A robot's screen mast needs a removable rear closure that also carries an emergency stop button (22.3 mm hole, 60 mm legend disc) about 1 m above the floor. Heights run up the rear face, which leans back 3 degrees, from the level of the deck's underside, 297 mm above the floor. The face starts 12 mm lower and rises through a slot of the 3 mm deck with 0.9 mm of room behind it, and a 2 mm sheet closes the mast's top above it. The face is flat to 665 mm, then leans back a further 8.5 degrees for 231 mm to the top; its width is 248 mm at foot and head and 194 mm at 403 mm. M5 threads in the welded side walls wait 106 mm off centre at 60 mm, 79 mm at 403 mm, and 106 mm at 170 mm above the bend. Two more, in a stiff post whose nut heads touch the inner face, lie on the centreline at 90 and 560 mm. 200 a year.

One sheet covers the whole back, because the face has just one bend and no double curve. It is 2 mm 5052 aluminium, laser-cut to the waisted outline and folded once by 8.5 degrees. It stops 3 mm short of the top, 0.7 mm below the sheet there, so that it goes on and off freely: with the deck on, its top tilts out first, then its foot lifts out of the slot.

The stop button sits 40 mm above the fold. Its 60 mm disc then lies wholly on the flat upper part, 10 mm clear of the bend.

The threads in the side walls scatter with welding, so the six holes there are 6.6 mm for M5, 0.8 mm of room each way. The two holes at the post are 5.5 mm and locate the sheet. The sheet is too long for tumbling, so its outer edge is brushed flat, before folding, to a 0.3 mm break.

The part in FreeCAD (millimetres):

```python
"""Mast back, drawn upright: z is the height up the rear face, y runs rearward from the mast's front, and the rear face lies at y = 56."""

import math
import FreeCAD as App
import Part
from FreeCAD import Vector

SKIN, FOLD_R = 2, 3  # cover sheet and its inside bend radius
DEBURR = 0.3  # the break on cut edges that a hand meets
LUG_HOLE = 16
LUG_GAP = 0.15
MAST_W, MAST_D, MAST_LOW = 248, 56, -12
HIP, WAIST_R, WAIST_A, BLEND_R, BLEND_FLAT = 180, 900, 13.5, 40, 4
NECK, CHIN_L, CHIN_A, FACE_L, FACE_A, CROWN_Y, NAPE = 630, 32, 38, 245, 13.5, 90, 665
STOP_AT = 40  # the stop button above the nape
MAST_LUG_LOW, MAST_LUG_HIGH, SPINE_SCREWS = 60, 170, (90, 560)
CLEAR = {3: 3.4, 4: 4.5, 5: 5.5, 6: 6.6, 8: 9}
STOP_HOLE = 22.3


def sin(a):
    return math.sin(math.radians(a))


def cos(a):
    return math.cos(math.radians(a))


WAIST = [(WAIST_A, BLEND_R), BLEND_FLAT, (-2 * WAIST_A, WAIST_R), BLEND_FLAT, (WAIST_A, BLEND_R)]
WAIST_Z = HIP + (BLEND_R + WAIST_R) * sin(WAIST_A) + BLEND_FLAT * cos(WAIST_A)
WAIST_X = MAST_W / 2 - (BLEND_R + WAIST_R) * (1 - cos(WAIST_A)) - BLEND_FLAT * sin(WAIST_A)
CHIN_TIP = (-CHIN_L * sin(CHIN_A), NECK + CHIN_L * cos(CHIN_A))
BROW = (CHIN_TIP[0] + FACE_L * sin(FACE_A), CHIN_TIP[1] + FACE_L * cos(FACE_A))
NAPE_A = math.degrees(math.atan2(CROWN_Y - MAST_D, BROW[1] - NAPE))
SIDES = (1, -1)  # the robot's left and right
OVER = App.Placement(Vector(0, 0, 0), App.Rotation(Vector(0, 1, 0), 180))


def facing(y, z, lean):
    """A face that looks forward and leans back: its y runs up the face, its z points out."""
    return App.Placement(Vector(0, y, z), App.Rotation(Vector(1, 0, 0), 90 - lean))


def pos(x, y):
    return App.Placement(Vector(x, y, 0), App.Rotation())


BACK = facing(MAST_D, 0, 0) * OVER
HEAD_BACK = facing(MAST_D, NAPE, NAPE_A) * OVER
BACK_SCREWS = [face * pos(s * (x - SKIN - LUG_GAP - LUG_HOLE), z)
               for face, x, z in ((BACK, MAST_W / 2, MAST_LUG_LOW), (BACK, WAIST_X, WAIST_Z), (HEAD_BACK, MAST_W / 2, MAST_LUG_HIGH)) for s in SIDES]
SPINE_BOLTS = [BACK * pos(0, z) for z in SPINE_SCREWS]


def course(start, heading, moves):
    """A line in the XZ plane that is fed and bent: a number goes straight on, (angle, radius) turns to the left."""
    def way(angle):
        return Vector(cos(angle), 0, sin(angle))

    at, edges = start, []
    for move in moves:
        if isinstance(move, tuple):
            angle, radius = move[0], math.copysign(move[1], move[0])
            centre = at + way(heading + 90) * radius
            to = centre + way(heading - 90 + angle) * radius
            edges.append(Part.Arc(at, centre + way(heading - 90 + angle / 2) * radius, to).toShape())
            heading += angle
        else:
            to = at + way(heading) * move
            edges.append(Part.LineSegment(at, to).toShape())
        at = to
    return edges, at


def mast_outline():
    """The waisted mast from the front."""
    low = Vector(MAST_W / 2, 0, -HIP)
    flank, high = course(low, 90, [2 * HIP, *WAIST, 2 * HIP])
    other = [edge.mirror(Vector(0, 0, 0), Vector(1, 0, 0)) for edge in reversed(flank)]
    top = Part.LineSegment(high, Vector(-high.x, 0, high.z)).toShape()
    bottom = Part.LineSegment(Vector(-low.x, 0, low.z), low).toShape()
    return Part.Face(Part.Wire(flank + [top] + other + [bottom]))


def mast_back_section(short):
    """The section of the folded sheet, at the left end of the mast's width."""
    x = -MAST_W
    bend = Vector(x, MAST_D + FOLD_R, NAPE - FOLD_R * math.tan(math.radians(NAPE_A / 2)))

    def on_bend(radius, angle):
        return bend + Vector(0, -cos(angle), sin(angle)) * radius

    inner, outer = FOLD_R, FOLD_R + SKIN
    top = Vector(x, CROWN_Y - short * sin(NAPE_A), BROW[1] - short * cos(NAPE_A))
    top_front = top + Vector(0, -cos(NAPE_A), sin(NAPE_A)) * SKIN
    low = Vector(x, MAST_D, MAST_LOW)
    low_front = Vector(x, MAST_D - SKIN, MAST_LOW)
    return Part.Face(Part.Wire([
        Part.LineSegment(low, on_bend(inner, 0)).toShape(),
        Part.Arc(on_bend(inner, 0), on_bend(inner, NAPE_A / 2), on_bend(inner, NAPE_A)).toShape(),
        Part.LineSegment(on_bend(inner, NAPE_A), top).toShape(),
        Part.LineSegment(top, top_front).toShape(),
        Part.LineSegment(top_front, on_bend(outer, NAPE_A)).toShape(),
        Part.Arc(on_bend(outer, NAPE_A), on_bend(outer, NAPE_A / 2), on_bend(outer, 0)).toShape(),
        Part.LineSegment(on_bend(outer, 0), low_front).toShape(),
        Part.LineSegment(low_front, low).toShape(),
    ]))


def cut_edges(sheet):
    """The outline of both sides of the sheet, without the holes, the edges through its thickness and the bend lines."""
    rim = []
    for edge in sheet.Edges:
        centre = edge.CenterOfMass
        through = abs(edge.Length - SKIN) < 0.001
        bend_line = abs(centre.x) < 1 and abs(centre.z - NAPE) < SKIN
        if not (edge.isClosed() or through or bend_line):
            rim.append(edge)
    return rim


back = mast_back_section(SKIN + 1).extrude(Vector(2 * MAST_W, 0, 0))
back = back.common(mast_outline().extrude(Vector(0, 2 * CROWN_Y, 0)))
holes = []
for places, d in ((BACK_SCREWS, CLEAR[6]), (SPINE_BOLTS, CLEAR[5]), ([HEAD_BACK * pos(0, STOP_AT)], STOP_HOLE)):
    for place in places:
        hole = Part.makeCylinder(d / 2, 3 * SKIN, Vector(0, 0, -2 * SKIN))
        holes.append(hole.transformed(place.toMatrix()))
back = back.cut(holes).Solids[0]

# The brush rounds the edges of the flat blank; they are drawn as chamfers
result = back.makeChamfer(DEBURR, cut_edges(back))
Part.show(result)
```
